Twelve times a year we need the left half of a survey drone's fuselage skin, bonded to the right half at the mid-plane, where 18 mm strips lap the seam from inside, to the wing root's top skin, and to frames from 130 to 1,691 mm aft of the nose; frames carry the flight loads, and the skin sees 480 Pa of airflow, sun and rain. Equipment inside reaches 138 mm from the mid-plane. Measured aft of the nose and up from the ground, it must clear a hatch (rim 298 high at the nose, climbing 4°, ending near 1,010 aft), a 13 % thick wing root (585 chord from 1,052, chord plane 486 high), two 60 × 8 mm legs (tops 316 high, at 306 and 1,293), three M12 switches (at 180, 214 and 248, 298 high), a 32 × 64 mm filler panel (at 985, 394 high), two 46 mm belly ports (at 682 and 757), cooling inlets near 1,500, belly drains, and keys for leg bolts 30 and 60 mm out.

With the frames taking the loads, this is a weatherproof fairing. I vacuum-form it from ASA, which stands sunlight; at twelve a year a simple form is affordable where an injection tool is not.

Splitting the body at its mid-plane lets each half lift off the form sideways, and the rim leans 1.5° to help. The wall is 1.4 mm. The shell swells to 154 mm from the mid-plane, which leaves room round the equipment, and runs from 220 to 547 mm high. Its edge stops 0.08 mm short of the mid-plane for the glue.

The large side openings are routed straight through from the flank, and the switches' holes are drilled square to the skin. The leg slots are 65 mm wide, 2.5 mm clear on each side of the leg. Three slots of 56 × 8 mm admit the cooling air. In the belly, 11 mm holes pass the key to the leg bolts, and three holes of 8.3 mm take drain tubes or let water out.

The model, in FreeCAD:

```python
"""Fuselage shell left."""

import math
import FreeCAD as App
import Part
from FreeCAD import Vector

GLUE = 0.15  # bond line
TRIM = 0.08  # a formed edge stands so far back from its seam, for the glue
SEAM = 0.5  # round a hatch, a cover, or a wing panel where it enters a shell
SEAM_DRAFT = 1.5  # of a half shell at its rim
PLY_HEAVY = 6
PANEL_HOLE = 12.2
FUSELAGE = (
    (0, 0, 289, 289, 2.0, 289),
    (30, 38, 279, 326, 2.1, 290),
    (100, 75, 270, 380, 2.2, 291),
    (200, 109, 257, 434, 2.3, 293),
    (300, 130, 245, 469, 2.3, 297),
    (450, 146, 232, 501, 2.4, 305),
    (600, 152, 224, 520, 2.4, 320),
    (800, 154, 220, 535, 2.5, 345),
    (1000, 152, 222, 543, 2.5, 368),
    (1200, 147, 229, 547, 2.5, 386),
    (1400, 133, 256, 539, 2.5, 398),
    (1550, 113, 290, 521, 2.5, 404),
    (1650, 92, 313, 503, 2.6, 406),
    (1720, 76, 326, 486, 2.6, 406),
)
FUSELAGE_WALL = 1.4
HATCH_Z, HATCH_RAKE = 298, 4  # the hatch's rim starts at the nose and climbs
HATCH_STRAIGHT, HATCH_SWEEP_R, HATCH_LENGTH, HATCH_CORNER_R = 480, 1300, 1025, 40
SWITCH_Y, SWITCH_Z = {"arming": 180, "ignition": 214, "master": 248}, 298  # on the left of the nose, to be worked from ahead of all the propellers
LEG_FRAME_Y = 336
MAIN_FRAME_Y = 1257
DRAIN_D = 8
DRAIN_X = 18
DRAIN_Y = (843, 1246, 1278)
AIR_SLOT, AIR_SLOT_Y, AIR_SLOT_Z = (56, 8), 1500, (420, 434, 448)  # inlets under the wing's root, for the generator's controller
LEG_BOLT_Y = 30  # from the face of the nearest frame to the leg's middle
LEG_Y = (LEG_FRAME_Y - LEG_BOLT_Y, MAIN_FRAME_Y + PLY_HEAVY + LEG_BOLT_Y)
LEG_TOP = 316
LEG_T = 8
LEG_ROOT_W = 60
LEG_BOLTS, LEG_KEY_D = (30, 60), 11  # two M5, 30 mm apart; the key reaches each through a hole of its own in the belly
WING_Z, THICK, CAMBER = 486, 0.13, 0.02  # chord plane; NACA 2413
WING_SKIN = 0.8
ROOT_LEAD, ROOT_CHORD = 1052, 585
STOPPER_Z = 398
FILLER_SPOT = (985, STOPPER_Z)
FILLER_BODY = (32, 64)
FILLER_DROP = 4
BAY_Y = 722
PORT_Y = (BAY_Y + 35, BAY_Y - 40)
PORT_D = 46
SIDES = (1, -1)
REACH = 170  # of a cutter, across the half shell


def bisect(values, s):
    """How many of the rising values are not above s."""
    return sum(v <= s for v in values)


def spline_poles(points, ways):
    """Poles of the cubic through points at parameters 0, 1, 2..., with the given derivatives at its ends."""
    last = len(points) - 1
    rates, weights = [ways[0]], [0]
    for i in range(1, last):
        weights.append(1 / (4 - weights[-1]))
        rates.append(((points[i + 1] - points[i - 1]) * 3 - rates[-1]) * weights[-1])
    rates.append(ways[1])
    for i in range(last - 1, 0, -1):
        rates[i] = rates[i] - rates[i + 1] * weights[i]
    after = [p + m * (1 / 3) for p, m in zip(points, rates)]
    before = [p - m * (1 / 3) for p, m in zip(points, rates)]
    inner = [before[i + 1] * 2 - after[i] for i in range(last - 1)]
    return [points[0], after[0], *inner, before[last], points[last]]


def cubic(poles, mults):
    curve = Part.BSplineCurve()
    curve.buildFromPolesMultsKnots(poles, mults, [float(k) for k in range(len(mults))], False, 3)
    return curve


def smooth(knots, rows, s):
    """The row at s, on curves through the given rows that never overshoot them."""
    k = max(min(bisect(knots, s), len(rows) - 1) - 1, 0)
    h, out = knots[k + 1] - knots[k], []
    t = (s - knots[k]) / h
    for column in zip(*rows):
        rates = [(b - a) / (v - u) for a, b, u, v in zip(column, column[1:], knots, knots[1:])]
        slopes = [rates[0], *(2 * p * q / (p + q) if p * q > 0 else 0 for p, q in zip(rates, rates[1:])), rates[-1]]
        out.append((1 + 2 * t) * (1 - t) ** 2 * column[k] + t * (1 - t) ** 2 * h * slopes[k] + t * t * (3 - 2 * t) * column[k + 1] + t * t * (t - 1) * h * slopes[k + 1])
    return out


def row_at(rows, y, inset=0.0):
    """Half width, belly, crown, fullness and widest line at y, inset square to the skin."""
    nose = rows[0][0]
    outer = lambda at: smooth([math.sqrt(r[0] - nose) for r in rows], [r[1:] for r in rows], math.sqrt(max(at - nose, 0)))
    near = [(outer(y - inset * math.sin(a)), inset * math.cos(a)) for a in map(math.radians, range(-24, 85, 6) if inset else [0])]
    return (min(r[0] - w for r, w in near), max(r[1] + w for r, w in near), min(r[2] - w for r, w in near), *outer(y)[3:])


def flank(rows, y, inset=0.0, count=18):
    """One side of the section at y, from crown to belly."""
    half, belly, crown, power, mid = row_at(rows, y, inset)
    draft = math.tan(math.radians(SEAM_DRAFT))
    fine = []
    for a in (math.pi * k / 240 for k in range(241)):
        r = (abs(math.sin(a)) ** power + abs(math.cos(a)) ** power) ** (-1 / power)
        x, high = half * r * math.sin(a), crown - mid if a < math.pi / 2 else mid - belly
        fine.append(Vector(x, y, mid + r * math.cos(a) * (high - x * draft)))
    run = [0]
    for a, b in zip(fine, fine[1:]):
        run.append(run[-1] + (b - a).Length)
    points = [Vector(0, y, crown)]
    for k in range(1, count):
        s = run[-1] * k / count
        i = bisect(run, s) - 1
        points.append(fine[i] + (fine[i + 1] - fine[i]) * ((s - run[i]) / (run[i + 1] - run[i])))
    points.append(Vector(0, y, belly))
    ways = [Vector(side, 0, -draft) * (run[-1] / count) for side in SIDES]
    return cubic(spline_poles(points, ways), [4] + [1] * (count - 1) + [4])


def stations(first, last, count=52):
    """Places along a body, close together at its ends and closest at its nose."""
    return [first + (last - first) * (0.02 * u + 2.74 * u * u - 1.76 * u ** 3) for u in (k / count for k in (0, 0.5, 1, 1.5, 2, 2.6, 3.2, *range(4, count + 1)))]


def half_body(rows, inset=0.0):
    """The half on +x; with an inset it is the room inside, which runs out of the open tail."""
    sections = []
    for y in stations(rows[0][0] + 1 + inset, rows[-1][0] + inset):
        side = flank(rows, y, inset)
        sections.append(Part.Wire([side.toShape(), Part.makeLine(side.EndPoint, side.StartPoint)]))
    return Part.makeLoft(sections, True, False, False, 8)


def half_hollow(rows, wall):
    """The room inside a half shell; it stands just past the seam, to leave that open."""
    return half_body(rows, wall).translated(Vector(-0.02, 0, 0))


def on_skin(rows, y, z):
    """The point of the outer skin at y and z on +x, and the way out of it."""
    def point(at, height):
        side = flank(rows, at)
        low, high = side.FirstParameter, side.LastParameter
        for _ in range(30):
            middle = (low + high) / 2
            if side.value(middle).z > z + height:
                low = middle
            else:
                high = middle
        return Vector(side.value(low).x, at, z + height)
    normal = (point(y + 2, 0) - point(y - 2, 0)).cross(point(y, 2) - point(y, -2))
    normal.normalize()
    return point(y, 0), normal


def cutter(edges):
    """Reaches through the half shell, with an outline drawn in y and z."""
    return Part.Face(Part.Wire(edges)).extrude(Vector(REACH, 0, 0)).translated(Vector(-1, 0, 0))


def foil_point(u, side):
    """NACA four-digit section of chord 1; side 1 is the upper face, -1 the lower."""
    half = 5 * THICK * (0.2969 * math.sqrt(u) - 0.126 * u - 0.3516 * u ** 2 + 0.2843 * u ** 3 - 0.1036 * u ** 4)
    return Vector(0, u, CAMBER * (1 - ((u - 0.4) / (0.4 if u < 0.4 else 0.6)) ** 2) + side * half)


def foil_poles(lead, chord, side, grow, count):
    """One face of a section, from the leading edge to the trailing edge, moved outward by grow."""
    spot = lambda s: foil_point(s * s * (1.5 - 0.5 * s), side) * chord + Vector(0, lead, 0)

    def way(s):
        low, high = max(s - 1e-4, 0), min(s + 1e-4, 1)
        return (spot(high) - spot(low)) * (1 / (high - low) / count)

    points = [spot(0) - Vector(0, grow, 0)]
    for s in (k / count for k in range(1, count)):
        along = way(s)
        out = Vector(0, -along.z, along.y)
        out.normalize()
        points.append(spot(s) + out * (side * grow))
    points.append(spot(1) + Vector(0, 0, side * grow))
    nose = Vector(0, 0, side * way(0).Length * max(1 + grow / (1.1 * THICK ** 2 * chord), 0.3))
    return spline_poles(points, [nose, way(1)])


def foil_ring(lead, chord, grow=0.0, count=16):
    upper, lower = (foil_poles(lead, chord, side, grow, count) for side in SIDES)
    # both faces in one curve, smooth round the leading edge
    curve = cubic(upper[:0:-1] + lower[1:], [4] + [1] * (count - 1) + [2] + [1] * (count - 1) + [4])
    return [curve.toShape(), Part.makeLine(curve.EndPoint, curve.StartPoint)]


def slot(length, height, y, z):
    """Outline of a slot with round ends, about y and z."""
    r = height / 2
    a, b = y - length / 2 + r, y + length / 2 - r
    return [
        Part.makeLine(Vector(0, a, z - r), Vector(0, b, z - r)),
        Part.Arc(Vector(0, b, z - r), Vector(0, b + r, z), Vector(0, b, z + r)).toShape(),
        Part.makeLine(Vector(0, b, z + r), Vector(0, a, z + r)),
        Part.Arc(Vector(0, a, z + r), Vector(0, a - r, z), Vector(0, a, z - r)).toShape(),
    ]


def wing_window(lead, chord):
    """Where a wing panel enters a shell; it ends as wide as the cutter."""
    outlines = [foil_ring(lead, chord, WING_SKIN + SEAM), slot(44, 6.4, lead + chord - 18, 0.4)]
    return [cutter(outline).translated(Vector(0, 0, WING_Z)) for outline in outlines]


def rounded(width, height, radius, at):
    box = Part.makeBox(REACH, width, height, Vector(-1, at[0] - width / 2, at[1] - height / 2))
    return box.makeFillet(radius, [e for e in box.Edges if e.BoundBox.XLength > REACH / 2])


def bore(at, along, d, depth):
    return Part.makeCylinder(d / 2, depth, at, along)


def through_skin(spot, d):
    point, out = spot
    return bore(point + out * 4, out * -1, d, 10)


def hatch_side(grow):
    """The hatch from the side, along its rim, in the fuselage's y and z."""
    def on_arc(centre, radius, a):
        return centre + Vector(0, math.sin(a), -math.cos(a)) * radius

    sweep_r, corner_r = HATCH_SWEEP_R + grow, HATCH_CORNER_R + grow
    end = HATCH_LENGTH + grow
    sweep = Vector(0, HATCH_STRAIGHT, HATCH_SWEEP_R)
    turn = math.asin((end - corner_r - HATCH_STRAIGHT) / (sweep_r - corner_r))
    corner = on_arc(sweep, sweep_r - corner_r, turn)
    start = Vector(0, HATCH_STRAIGHT, -grow)
    meet = on_arc(sweep, sweep_r, turn)
    rise = Vector(0, end, corner.z)
    outline = [
        Part.Arc(start, on_arc(sweep, sweep_r, turn / 2), meet).toShape(),
        Part.Arc(meet, on_arc(corner, corner_r, (turn + math.pi / 2) / 2), rise).toShape(),
        *Part.makePolygon([rise, Vector(0, end, 300), Vector(0, -60, 300), Vector(0, -60, -grow), start]).Edges,
    ]
    return cutter(outline).rotated(Vector(0, 0, 0), Vector(1, 0, 0), HATCH_RAKE).translated(Vector(0, 0, HATCH_Z))


def leg_slot(y, high=LEG_T + 7):
    return rounded(LEG_ROOT_W + 5, high, 3.5, (y, LEG_TOP - LEG_T - 5 + high / 2))


def fuselage_cuts():
    """Hatch opening, wing root, and the slots of the front and the rear leg."""
    root = [part.translated(Vector(0, 0, GLUE - SEAM)) for part in wing_window(ROOT_LEAD, ROOT_CHORD)]  # the shell is bonded onto the top skin
    return [hatch_side(SEAM), *root, leg_slot(LEG_Y[0], 30), leg_slot(LEG_Y[1])]


def air_slots():
    return [rounded(*AIR_SLOT, 3.5, (AIR_SLOT_Y, z)) for z in AIR_SLOT_Z]


def filler_window():
    return rounded(*(size + 2 * SEAM for size in FILLER_BODY), 4 + SEAM, (FILLER_SPOT[0], FILLER_SPOT[1] - FILLER_DROP))


UP = Vector(0, 0, 1)
DRAIN_HOLE = DRAIN_D + 2 * GLUE
FUSELAGE_BORES = [
    *(bore(Vector(x, y, 225), UP, LEG_KEY_D, 45) for x in LEG_BOLTS for y in LEG_Y),
    *(bore(Vector(0, y, 215), UP, PORT_D, 20) for y in PORT_Y),
    *(bore(Vector(DRAIN_X, y, row_at(FUSELAGE, y)[1] - 3), UP, DRAIN_HOLE, 12) for y in DRAIN_Y),
]
LEFT_BORES = [through_skin(on_skin(FUSELAGE, y, SWITCH_Z), PANEL_HOLE) for y in SWITCH_Y.values()]

shell = half_body(FUSELAGE).cut(half_hollow(FUSELAGE, FUSELAGE_WALL))
shell = shell.cut(Part.makeBox(10 + TRIM, 1800, 700, Vector(-10, -40, 0)))
for tool in fuselage_cuts() + air_slots() + FUSELAGE_BORES + [filler_window()] + LEFT_BORES:
    shell = shell.cut(tool)

result = shell.removeSplitter()
Part.show(result)
```
